On a drone's direct-drive motor, a rotating cap joins magnets, shaft and propeller. From the motor's mounting face, the magnet ring (52.6 mm inside, 55 outside) ends at 24.5 mm and is glued on. The steel shaft has a shoulder at 24.5 and above it a press diameter of 6.03 mm up to about 31 mm. The propeller's hub lies at 31.5 mm and is held by two M3 screws 12 mm apart that reach 6.5 mm down. Still coils stand underneath, up to 23.3 mm high and 22.7 mm in radius, and need cooling air. The cap turns at up to 5,300 rpm with 1.2 N m and 46 N of lift, outdoors; each aircraft has six, so 1,200 a year.

At 5,300 rpm the magnets must run true to the shaft, so bore and rim are turned from one bar of 6061-T6 and the bore is reamed. It is 6 mm, 0.03 mm under the shaft, and this press fit takes the lift.

The hub is 22 mm across and 7 mm deep, enough for the propeller's two threads. From it a disc 2.5 mm thick runs out to 55 mm. Under its edge a rim 2.5 mm deep centres the magnet ring with 0.03 mm of radial play, and its 49.6 mm bore clears the coils by 2 mm. The disc's underside stays 1.2 mm above them.

Six windows are milled through the disc so that air reaches the windings. The spokes left between them are 4.5 mm wide. Torque loads each with about 8 N at the outer end; over 12.3 mm that bends it to 12 MPa at most. The windows' corners have a 2.2 mm radius, which suits the cutter and avoids sharp notches.

The part in FreeCAD (millimetres):

```python
"""Bell."""

import math
import FreeCAD as App
import Part
from FreeCAD import Vector

WINDOW_CORNER = 2.2
BEARING_BORE = 6
BELL_D, BELL_Z, BELL_T, BELL_HUB_D, PROP_Z = 55, 24.5, 2.5, 22, 31.5
RING_BORE = 52.6
BELL_SPIGOT_BORE = 49.6
BELL_SPIGOT_H = 2.5
SPOKES, SPOKE_W, BELL_WINDOW_R = 6, 4.5, (12, 24.3)
PROP_PITCH = 12


def sin(angle):
    return math.sin(math.radians(angle))


def cos(angle):
    return math.cos(math.radians(angle))


def polar(radius, angle):
    return radius * cos(angle), radius * sin(angle)


def half_section(points):
    """The (radius, z) outline of a round piece."""
    corners = [Vector(r, 0, z) for r, z in points]
    return Part.Face(Part.makePolygon(corners + corners[:1]))


PROP_SCREWS = [(s * PROP_PITCH / 2, 0) for s in (-1, 1)]
BELL_TOP = [(BELL_HUB_D / 2 - 0.4, PROP_Z), (BELL_HUB_D / 2, PROP_Z - 0.4), (BELL_HUB_D / 2, BELL_Z + BELL_T), (BELL_D / 2 - 1, BELL_Z + BELL_T), (BELL_D / 2, BELL_Z + BELL_T - 1)]
BELL_SPIGOT = [(RING_BORE / 2 - 0.33, BELL_Z - BELL_SPIGOT_H), (RING_BORE / 2 - 0.03, BELL_Z - BELL_SPIGOT_H + 0.4), (RING_BORE / 2 - 0.03, BELL_Z), (BELL_D / 2, BELL_Z)]
BELL_RECESS = [(BELL_SPIGOT_BORE / 2, BELL_Z - BELL_SPIGOT_H), (BELL_SPIGOT_BORE / 2, BELL_Z)]


def sector(radii, half_angle, spoke=0.0):
    """A window about +x between two radii and two rays, less half a spoke at each side."""
    inner, outer = [half_angle - math.degrees(math.asin(spoke / 2 / r)) for r in radii]
    a = Vector(*polar(radii[0], -inner))
    b = Vector(*polar(radii[1], -outer))
    c = Vector(*polar(radii[1], outer))
    d = Vector(*polar(radii[0], inner))
    return Part.Face(Part.Wire([
        Part.LineSegment(a, b).toShape(),
        Part.Arc(b, Vector(radii[1], 0, 0), c).toShape(),
        Part.LineSegment(c, d).toShape(),
        Part.Arc(d, Vector(radii[0], 0, 0), a).toShape(),
    ]))


def bell_windows():
    return [(sector(BELL_WINDOW_R, 180 / SPOKES, SPOKE_W), range(0, 360, 360 // SPOKES))]


(window, bearings), = bell_windows()
bore = [(BEARING_BORE / 2 + 0.3, BELL_Z), (BEARING_BORE / 2, BELL_Z + 0.3), (BEARING_BORE / 2, PROP_Z)]
bell = half_section(BELL_TOP + BELL_SPIGOT[::-1] + BELL_RECESS + bore).revolve(Vector(0, 0, 0), Vector(0, 0, 1), 360)

opening = window.translated(Vector(0, 0, BELL_Z)).extrude(Vector(0, 0, BELL_T))
upright = [e for e in opening.Edges if e.BoundBox.ZLength > BELL_T / 2]
opening = opening.makeFillet(WINDOW_CORNER, upright)
bell = bell.cut([opening.rotated(Vector(0, 0, 0), Vector(0, 0, 1), a) for a in bearings])

screws = [Part.makeCylinder(3 / 2, PROP_Z - BELL_Z + 2, Vector(x, y, BELL_Z - 1)) for x, y in PROP_SCREWS]  # M3
bell = bell.cut(screws)

result = bell
Part.show(result)
```
